Moving plate of a flat linear-motor slide. Datum: centre of its front edge; z from the slide's base.

- Tool plate on top: M3 at x ±16, y 9.5, 34.5, 59.5; 3 m6 dowels at (0, 10) and (0, 30), 1.5 mm deep. Load 10 N and 0.3 N m.
- Balls, 1.588 mm: loaded rows at x ±22.5, z 6.8, y 20 to 45, preloaded; they return at x ±18.9. Moulded pieces, 5.8 x 8 x 1.75, turn them at both ends. M1.6 screws at x ±20.1, y 15 and 50 close the circuits from below.
- Magnets: two, 20 wide, 25 long, 1.5 thick, meeting at y 35.5, underside z 5.25. The plate closes their circuit.
- Glass scale: 3 x 26 x 0.5 at (12.5, 55.5), underside z 6.7.
- Stop post: top z 7.2, M2.5 screw at y 2.6, 2 mm key at y 6.2.
- Rail walls: inside x ±22.8, top z 8.1. A hood at z 6.9 passes under the last 8 mm.
- Height limit z 9. Grinding: no profile radius under 1 mm.
- 3,000 a year.

This plate is magnetic yoke, bearing race and tool face at once. Martensitic 420 can be all three: it is magnetic, hardens, and needs no plating. At 3,000 a year I mill it from flat bar, induction-harden it, and grind only the raceways and two top lands. The band between the lands lies 0.2 mm lower.

Thickness goes where it is used. The lands are 2.8 mm for the M3 threads. The web leaves 2.0 mm over the magnets, which keeps 0.5 mm of steel under the dowel seats. It thins to 1.6 mm at the front for the post and at the rear for the hood. Wings of 0.6 mm cover the rail's walls with 0.3 mm to spare.

The raceways are right-angled vees with flat flanks, as the grinders require. The return passages, 1.8 mm square, are milled from below with pockets at both ends. A 3 mm boss in each pocket carries the M1.6 thread. The magnets lie against the front of a recess that is open to the rear.

The part in CadQuery (millimetres):

```python
"""Table. Table, upper yoke of the motor and inner raceways in one. Its origin lies under its front edge, on the rail's base."""

from math import cos, radians, sin, sqrt, tan
import cadquery as cq

M3 = 3
M1_6 = 1.6
THREAD_CHAMFER = 0.15
DOWEL_D, DOWEL_SLOT = 3.02, 3.5  # 3.015 to 3.03 when finished, so that ISO 8734 dowels of 3 m6 go in and out by hand
CLOSE = 0.02  # the whole clearance of a key or seat that must not shift
FIT = 0.1  # on each side of a moulding or magnet that is located
BALL_D = 1.588
BALL_X, BALL_Z = 22.5, 6.8  # the loaded row
RACE_PRELOAD = 0.002  # of a ball into each flank; set within 0.0005 by the balls' size class, and checked by the table's drag
FLANK = BALL_D / 2 - RACE_PRELOAD  # from a ball's centre
RAIL_RELIEF, TABLE_RELIEF = (0.8, 1.35), (0.5, 1.15)  # the slot in each vee's root: width, and depth from the balls' centres
GUIDE_Y = 32.5  # the middle of the circuits, from the table's front
ROW_L, TURN_R = 25, 1.8
PASSAGE_W = 1.8  # the return passage is as high as it is wide
TURN_X = BALL_X - TURN_R
RETURN_X = TURN_X - TURN_R
LEAD_IN = 30  # degrees, where the balls enter the table's raceway
TABLE_L, TABLE_W, TABLE_Z = 69, 49, 9
TABLE_CORNER = 1
BAND_W, BAND_Z = 26, 8.8
WEB_W, WEB_Z = 28, 7.2
PAD_Z, PAD_FRONT, PAD_REAR, PAD_R = 6.6, 8, 60.9, 2  # the web is thicker over the magnets, and gives the dowel seats a floor of 0.5
LAND_Z = 6.2
RIB_IN_X, RIB_X, RIB_Z = 20.5, 22.1, BALL_Z - PASSAGE_W / 2
WING_Z = 8.4
GRID_X, GRID_Y, GRID_PITCH = 16, 9.5, 25
TABLE_DOWEL_Y, TABLE_DOWEL_PITCH, TABLE_DOWEL_DEPTH = 10, 20, 1.5
BOSS_X, BOSS_PITCH = 20.1, 35
BOSS_D = 3
POCKET_X, POCKET_L, POCKET_R = 16.7, 8.2, 0.8  # the turning caps' pockets, as deep as the passage
SINK_D, POST_HOLE_D = 4.2, 2.7
POST_SCREW_Y = 2.6
KEY_L = 2
KEY_Y = 6.2
KEY_SEAT_W = 6
KEY_SEAT_DEPTH = 0.5
MAGNET_L = 25
MAGNET_W = 20
MAGNET_R = 1.5
POLES_Y, RECESS_DEPTH = 35.5, 0.2  # where the two poles meet, from the table's front
SCALE_L = 26
SCALE_W = 3
SCALE_Y = 55.5
SCALE_SEAT_W = SCALE_W + 2 * FIT
SIDES = (-1, 1)
GRID = [(s * GRID_X, GRID_Y + k * GRID_PITCH) for s in SIDES for k in range(3)]
BOSSES = [(s * BOSS_X, GUIDE_Y + e * BOSS_PITCH / 2) for s in SIDES for e in SIDES]


def level(z):
    """The horizontal workplane at height z."""
    return cq.Workplane("XY", origin=(0, 0, z))


def raceways():
    """The right row's two raceways, the rail's and the table's. The slots free the grinding wheel's edge; in the rail's runs a steel strip that keeps the balls in the table when it is off the rail."""
    grooves = (
        cq.Workplane("XZ", origin=(BALL_X, 0, BALL_Z))
        .polygon(4, 2 * sqrt(2) * FLANK)
        .extrude(-TABLE_L)
    )
    for (width, depth), side in ((RAIL_RELIEF, 1), (TABLE_RELIEF, -1)):
        slot = (
            cq.Workplane("XZ", origin=(BALL_X + side * depth / 2, 0, BALL_Z))
            .rect(depth, width)
            .extrude(-TABLE_L)
        )
        grooves = grooves.union(slot)
    return grooves


def island_nose(r):
    """Where an arc of radius r about a turn's centre ends, and where its lead-in leaves the rib: (x, distance beyond the row's end) each."""
    a = radians(LEAD_IN)
    x, beyond = TURN_X + r * cos(a), r * sin(a)
    return (x, beyond), (BALL_X, beyond - (BALL_X - x) / tan(a))


def circuit_room():
    """What is milled out under the right land: two cap pockets and the return passage, round the island and the bosses."""
    r = TURN_R - PASSAGE_W / 2
    (arc_x, arc_y), (out_x, out_y) = island_nose(r)
    end = ROW_L / 2
    pockets = (
        level(RIB_Z)
        .pushPoints([((POCKET_X + TABLE_W / 2) / 2, GUIDE_Y + e * (end + POCKET_L / 2)) for e in SIDES])
        .rect(TABLE_W / 2 - POCKET_X, POCKET_L)
        .extrude(PASSAGE_W)
        .edges("|Z")
        .fillet(POCKET_R)
    )
    passage_x = RETURN_X - PASSAGE_W / 2
    passage = (
        level(RIB_Z)
        .pushPoints([((passage_x + BALL_X) / 2, GUIDE_Y)])
        .rect(BALL_X - passage_x, ROW_L + POCKET_L)
        .extrude(PASSAGE_W)
    )
    island = (
        cq.Workplane("XY", origin=(0, GUIDE_Y, RIB_Z))
        .moveTo(TURN_X - r, end)
        .threePointArc((TURN_X, end + r), (arc_x, end + arc_y))
        .lineTo(out_x, end + out_y)
        .lineTo(out_x, -end - out_y)
        .lineTo(arc_x, -end - arc_y)
        .threePointArc((TURN_X, -end - r), (TURN_X - r, -end))
        .close()
        .extrude(PASSAGE_W)
    )
    return pockets.union(passage).cut(island)


half = [
    (WEB_W / 2, PAD_Z), (WEB_W / 2, LAND_Z), (RIB_IN_X, LAND_Z), (RIB_IN_X, RIB_Z), (RIB_X, RIB_Z),
    (RIB_X, WING_Z), (TABLE_W / 2, WING_Z), (TABLE_W / 2, TABLE_Z), (BAND_W / 2, TABLE_Z), (BAND_W / 2, BAND_Z),
]
table = (
    cq.Workplane("XZ")
    .polyline(half + [(-x, z) for x, z in reversed(half)])
    .close()
    .extrude(-TABLE_L)
    .edges("|Z and (<X or >X)")
    .chamfer(TABLE_CORNER)
)

room = circuit_room()
table = table.cut(room).cut(room.mirror("YZ"))
table = table.union(level(RIB_Z).pushPoints(BOSSES).circle(BOSS_D / 2).extrude(PASSAGE_W))
grooves = raceways()
table = table.cut(grooves).cut(grooves.mirror("YZ"))

# The web is thinner at both ends, for the post and the socket's hood, and along the scale
thinning = (
    level(PAD_Z)
    .pushPoints([((WEB_W - SCALE_SEAT_W) / 2, SCALE_Y)])
    .slot2D(SCALE_L + SCALE_SEAT_W, SCALE_SEAT_W, 90)
    .extrude(WEB_Z - PAD_Z)
)
for y, length in ((0, 2 * PAD_FRONT), (TABLE_L, 2 * (TABLE_L - PAD_REAR))):
    thinning = thinning.union(
        level(PAD_Z)
        .pushPoints([(0, y)])
        .rect(WEB_W, length)
        .extrude(WEB_Z - PAD_Z)
        .edges("|Z")
        .fillet(PAD_R)
    )
table = table.cut(thinning)

# The magnets lie against the front of a recess that is open to the rear
recess = (
    level(PAD_Z)
    .pushPoints([(0, POLES_Y - MAGNET_L - FIT + TABLE_L / 2)])
    .rect(MAGNET_W + 2 * FIT, TABLE_L)
    .extrude(RECESS_DEPTH)
    .edges("|Z")
    .fillet(MAGNET_R + FIT)
)
table = table.cut(recess)

key_seat = level(WEB_Z).pushPoints([(0, KEY_Y)]).slot2D(KEY_SEAT_W, KEY_L + CLOSE).extrude(KEY_SEAT_DEPTH)
table = table.cut(key_seat)

for places, d in ((GRID, M3), (BOSSES, M1_6)):
    table = table.copyWorkplane(level(TABLE_Z)).pushPoints(places).cskHole(d, d + 2 * THREAD_CHAMFER, 90)
table = table.copyWorkplane(level(BAND_Z)).pushPoints([(0, POST_SCREW_Y)]).cskHole(POST_HOLE_D, SINK_D, 90)

# Blind dowel seats
dowel_seats = (
    level(BAND_Z)
    .pushPoints([(0, TABLE_DOWEL_Y)])
    .circle(DOWEL_D / 2)
    .pushPoints([(0, TABLE_DOWEL_Y + TABLE_DOWEL_PITCH)])
    .slot2D(DOWEL_SLOT, DOWEL_D, 90)
    .extrude(-TABLE_DOWEL_DEPTH)
)
seat_rims = cq.selectors.BoxSelector(
    (-DOWEL_D, TABLE_DOWEL_Y - DOWEL_D, BAND_Z - 0.1),
    (DOWEL_D, TABLE_DOWEL_Y + TABLE_DOWEL_PITCH + DOWEL_SLOT, BAND_Z + 0.1),
)
table = table.cut(dowel_seats).edges(seat_rims).chamfer(THREAD_CHAMFER)

result = table
```
